A worm climbs round this fixed wheel and so bends a prosthetic finger. One turn of the worm shall move the finger by 14.4°.

Datum: centre of the 3 mm knuckle pin, along y; x forward, z to the back of the hand. The hardened worm has one start, module 0.5, 25° flanks, 6.3 mm pitch diameter and 5 mm length. Its axis stays 9.5 mm from the pin. With the finger level it would stand at −x; it works from 12° to 102° of bend.

Along y there is room for 6.2 mm, in a slot 7.2 mm wide that turns with the finger. Above and below the worm the slot ends 6.6 mm from the pin, in corners of 2.1 mm radius. Below, the block offers a flat at z −4.6 and a set screw, 2.5 mm across, that pushes up at (1.6, −3.4), 25° forward of z. The two must hold the wheel without play.

A 1.2 mm tendon wraps the wheel at 5.2 mm radius, y 2.

Worst load: 13.5 N m, forcing the finger open. Packed in grease. 250 a year.

One start and 14.4 degrees a turn mean 25 teeth. The worm meets them 6.35 mm from the pin, so 13.5 N m is 2.1 kN. A tooth 0.85 mm thick and 4.35 mm wide then sees about 580 MPa in shear. Bronze won't bear that, so I use 42CrMo4 hardened to 50 HRC. The flank remains the weak spot: the worm presses on it with 3500 MPa at the worst load, and this steel begins to yield under its surface at about 2700. That can leave a shallow dent, so check the finger for new play after such a load.

The teeth are hobbed 0.45 mm shallow. After hardening, ten gaps are ground to a throat by a wheel about 2 mm larger in radius than the worm. Lapping with the worm then gives a line of contact instead of a point. Only those ten are needed for 90 degrees of travel, and the front is cut away.

The teeth fill y −3 to 1.35. Beside them lies the tendon's groove, 1.3 mm wide on a 9.2 mm drum, closed by a thin flange.

Underneath, the heel is flat at 4.6 mm and the toe is relieved by 0.2 mm. A notch square to the set screw lets it lift the toe until the heel bears. The bore is 3.02 mm, so the wheel slides on the pin and can settle.

The part in build123d (millimetres):

```python
"""Worm wheel, drawn with the pin along z: x is the brief's x, y points to the palm (the brief's -z), and z is the brief's y.
Throated, and lapped with its worm, which then bears on a line 2.7 long: 940 MPa on one tooth in a full grip of 0.98 N m, and 3500 at the worst load of 13.5 N m, where the flank yields slightly under its surface."""

import math
from build123d import *

MODULE = 0.5
WHEEL_TEETH, WHEEL_HALF, WHEEL_SIDE, WHEEL_CHAMFER, WHEEL_FLAT, WHEEL_FRONT = 25, 3, 1.35, 0.5, 4.6, 5.4  # its teeth end at WHEEL_SIDE, where the tendon's groove begins
DRUM_D, DRUM_GROOVE, DRUM_FLANGE = 9.2, 1.3, 11.2
WHEEL_HEEL, WHEEL_RELIEF, JACK_SCREW = (-2.8, -1.5), 0.2, (2.5, 4)  # a set screw lifts the wheel's relieved toe, until its heel bears on the block's floor
JACK_LEAN, JACK_LEVER, JACK_POINT, JACK_NOTCH = 25, 2.9, 2.4, (7, 5, 1.6)  # it leans forward out of the block's thick root, and takes every push on the digit's back
THROAT_DEPTH, THROAT_CENTRES, THROAT_PLAY, THROAT_TEETH = 0.45, 11.5, 0.02, range(12, 21, 2)  # hobbed that much too shallow; a two-ribbed wheel, larger than the worm, grinds the gaps beside these teeth
WORM_PRESSURE, WHEEL_SHIFT = 25, 0.2  # stout teeth: the worm locks, so they take every load on the digit
WORM_PITCH_D = 6.3
BACKLASH = 0.03
LEAD_ANGLE = math.degrees(math.atan(MODULE / WORM_PITCH_D))
PIN_D = 3
PRESS = 0.02


def sin(degrees):
    return math.sin(math.radians(degrees))


def cos(degrees):
    return math.cos(math.radians(degrees))


def tan(degrees):
    return math.tan(math.radians(degrees))


def turned(profile):
    """A solid of revolution about Z through (radius, z)."""
    with BuildPart() as part:
        with BuildSketch(Plane.XZ):
            Polygon(*profile, align=None)
        revolve(axis=Axis.Z)
    return part.part


def flank_angle(teeth, radius, pressure=20, shift=0):
    """Half the angle that an involute tooth takes up at this radius, in degrees."""
    pitch = MODULE * teeth / 2
    involute = lambda a: math.tan(a) - a
    thick, here = MODULE * (math.pi / 2 + 2 * shift * tan(pressure)) - BACKLASH, math.acos(min(pitch * cos(pressure) / radius, 1))
    return math.degrees(thick / (2 * pitch) + involute(math.radians(pressure)) - involute(here))


def gear_face(teeth, turn=0, pressure=20, shift=0, shallow=0):
    """The outline of a spur gear with a tooth on +X; shallow: how far the hob stays above its full depth."""
    pitch = MODULE * teeth / 2
    root, tip = pitch + (shift - 1.25) * MODULE + shallow, pitch + (shift + 1) * MODULE
    base = max(pitch * cos(pressure), root)
    edges = []
    for k in range(teeth):
        at = lambda r, side, step=0: Vector(r, 0).rotate(Axis.Z, turn + 360 * (k + step) / teeth + side * flank_angle(teeth, r, pressure, shift + shallow / MODULE))
        edges += [Edge.make_three_point_arc(at(base, -1), at(pitch, -1), at(tip, -1)), Edge.make_line(at(tip, -1), at(tip, 1)),
                  Edge.make_three_point_arc(at(tip, 1), at(pitch, 1), at(base, 1)), Edge.make_line(at(root, 1), at(root, -1, 1))]
        if base > root:
            edges += [Edge.make_line(at(base, 1), at(root, 1)), Edge.make_line(at(root, -1), at(base, -1))]
    return Face(Wire(edges))


def wheel_cut():
    """What is milled off the wheel: the heel that bears on the block's floor, the relieved toe, and the front, where no teeth are needed."""
    toe = WHEEL_FLAT - WHEEL_RELIEF
    return [(-8, WHEEL_FLAT), (WHEEL_HEEL[0], WHEEL_FLAT), (WHEEL_HEEL[1], toe), (3.4, toe), (WHEEL_FRONT, 1.4), (WHEEL_FRONT, -8)]


def wheel_notch():
    """The notch in the wheel's toe, whose face is square to the set screw."""
    with BuildSketch() as notch:
        with Locations(Rot(0, 0, JACK_LEAN) * Pos(JACK_LEVER - JACK_SCREW[0] / 2 - JACK_NOTCH[2], JACK_POINT)):
            RectangleRounded(*JACK_NOTCH, align=Align.MIN)
    return notch.sketch


WHEEL_TIP = MODULE * (WHEEL_TEETH / 2 + 1 + WHEEL_SHIFT)


def throat(points=3):
    """The grinding wheel's four flanks, as (radius, z) about its axis."""
    radii, pitch = [WHEEL_TIP + 0.1 - (2.25 * MODULE + 0.1) * k / (points - 1) for k in range(points)], 360 / WHEEL_TEETH
    place = lambda r, tooth, side: (THROAT_CENTRES - r * cos(a := tooth * pitch + side * (flank_angle(WHEEL_TEETH, r, WORM_PRESSURE, WHEEL_SHIFT) - math.degrees(THROAT_PLAY / r))), r * sin(a))
    return [[place(r, tooth, side) for r in radii[::side]] for tooth, side in ((-1, 1), (0, -1), (0, 1), (1, -1))]


def throat_frames():
    """Its axis, at the worm's lead angle."""
    return [Rot(0, 0, 360 * k / WHEEL_TEETH) * Pos(THROAT_CENTRES, 0, 0) * Rot(90 - LEAD_ANGLE, 0, 0) for k in THROAT_TEETH]


twist = lambda z: math.degrees(z * tan(LEAD_ANGLE) / (MODULE * WHEEL_TEETH / 2))
ends = [Pos(0, 0, z) * gear_face(WHEEL_TEETH, twist(z), WORM_PRESSURE, WHEEL_SHIFT, THROAT_DEPTH) for z in (-WHEEL_HALF, WHEEL_SIDE)]
edge = turned([(WHEEL_TIP - WHEEL_CHAMFER - 0.2, -WHEEL_HALF - 0.2), (WHEEL_TIP + 0.2, -WHEEL_HALF - 0.2), (WHEEL_TIP + 0.2, -WHEEL_HALF + WHEEL_CHAMFER + 0.2)])
flange, notch = WHEEL_SIDE + DRUM_GROOVE, wheel_notch()
drum = turned([(0, 0), (DRUM_D / 2, 0), (DRUM_D / 2, flange), (DRUM_FLANGE / 2, flange), (DRUM_FLANGE / 2, WHEEL_HALF), (0, WHEEL_HALF)])
with BuildPart() as gash:
    with BuildSketch(Plane.XZ):
        with BuildLine():
            flanks = throat()
            for flank, following in zip(flanks, flanks[1:]):
                ThreePointArc(*flank)
                Line(flank[-1], following[0])
            ThreePointArc(*flanks[-1])
            Polyline(flanks[-1][-1], (1, flanks[-1][-1][1]), (1, flanks[0][0][1]), flanks[0][0])
        make_face()
    revolve(axis=Axis.Z)
with BuildPart() as wheel:
    loft(ends, ruled=True)
    add(edge, mode=Mode.SUBTRACT)  # chamfer, clear of the slot's corner
    for place in throat_frames():
        with Locations(place):
            add(gash.part, mode=Mode.SUBTRACT)
    add(drum)  # the tendon's
    with BuildSketch():
        Polygon(*wheel_cut(), (8, -8), (8, 8), (-8, 8), align=None)
        add(notch)
    extrude(amount=2 * WHEEL_HALF, both=True, mode=Mode.SUBTRACT)
    Hole((PIN_D + PRESS) / 2)  # slides on the spindle; heel and set screw take the torque

result = wheel.part
```
